A riddling machine's floor frame has an upright at each end, and 240 are needed a year. Heights are from the floor. The upright stands on a foot 120 mm wide whose top is at 130 and has a 20 mm drain hole under the upright. A 25 mm ramp plate is welded to its inner face up to 497, and a lug for the transport bar at 725. Gusset plates are welded to its back from 130 to 310 and from 1,650 to 2,000. On one of each machine's two uprights an electrical socket sits on the back at 385, held by four M4 screws at ±30 across and ±45 in height. The tilting load pulls the upright forward with 8.8 kN at 1,591. The cellar is damp, and the machine may be 2,500 high.

The pull bends the post most just above the ramp: 8.8 kN × (1,591 − 497) mm = 9.6 kN m. A square tube of 120 × 120 × 4 has a section modulus of about 67 cm³, so it sees 144 MPa, well inside S355. It also matches the foot's width, so the two weld edge to edge.

It is sawn to 1,880 mm, which takes it to 2,010 above the floor, 10 mm past the upper gusset, to leave room for the weld along that gusset's top edge. Nothing is fixed to it higher up, so a post of the full 2,500 would only waste 490 mm, 7.0 kg of steel. Jig drilling adds a 20 mm vent and the four M4 threads, all in the back wall. The tube is open at the top and needs no vent in front, but the upper gusset, welded all round, shuts in a lap of 100 × 350 mm that could burst in the zinc bath. The 20 mm hole sits behind that gusset, 1,955 above the floor, and opens the lap into the tube. The 4 mm wall is enough thread for a light socket. Both posts get these threads, so there is only one piece to make and stock.

The cellar is wet, so the post is hot-dip galvanized after welding, with the threads masked.

The model, in CadQuery:

```python
"""Post. Both posts are tapped for the supply socket, which sits on the right one. z = 0 is the foot's top, 130 above the floor; +y is the back."""

import cadquery as cq

TUBE = (120, 120, 4, 8)                                # tubes: width, height, wall, corner radius
TUBE_W, TUBE_WALL = TUBE[0], TUBE[2]
PLATE = 10
POST_TOP = 2010                                        # 10 past the upper gusset, for the weld along its top edge
FOOT_TOP = PLATE + TUBE_W
POST_L = POST_TOP - FOOT_TOP
POST_VENT_D = 20
POST_VENT_Z = 1955                                     # behind the upper gusset, whose lap it opens into the tube for the zinc bath
SOCKET_SCREWS = (30, 45)
SOCKET_Z = 385


def four(x, y):
    return [(-x, -y), (x, -y), (x, y), (-x, y)]


POST_VENT = [(0, POST_VENT_Z - FOOT_TOP)]
POST_TAPS = [(x, SOCKET_Z - FOOT_TOP + z) for x, z in four(*SOCKET_SCREWS)]
length = POST_L

width, height, wall, radius = TUBE
bore = (
    cq.Workplane("XY")
    .rect(width - 2 * wall, height - 2 * wall)
    .extrude(length)
    .edges("|Z")
    .fillet(radius - wall)
)
part = (
    cq.Workplane("XY")
    .rect(width, height)
    .extrude(length)
    .edges("|Z")
    .fillet(radius)
    .cut(bore)
)

back = cq.Workplane("XZ", origin=(0, TUBE_W / 2, 0))
for points, d in ((POST_VENT, POST_VENT_D), (POST_TAPS, 4)):
    part = part.cut(back.pushPoints(points).circle(d / 2).extrude(TUBE_WALL + 1))

result = part
```
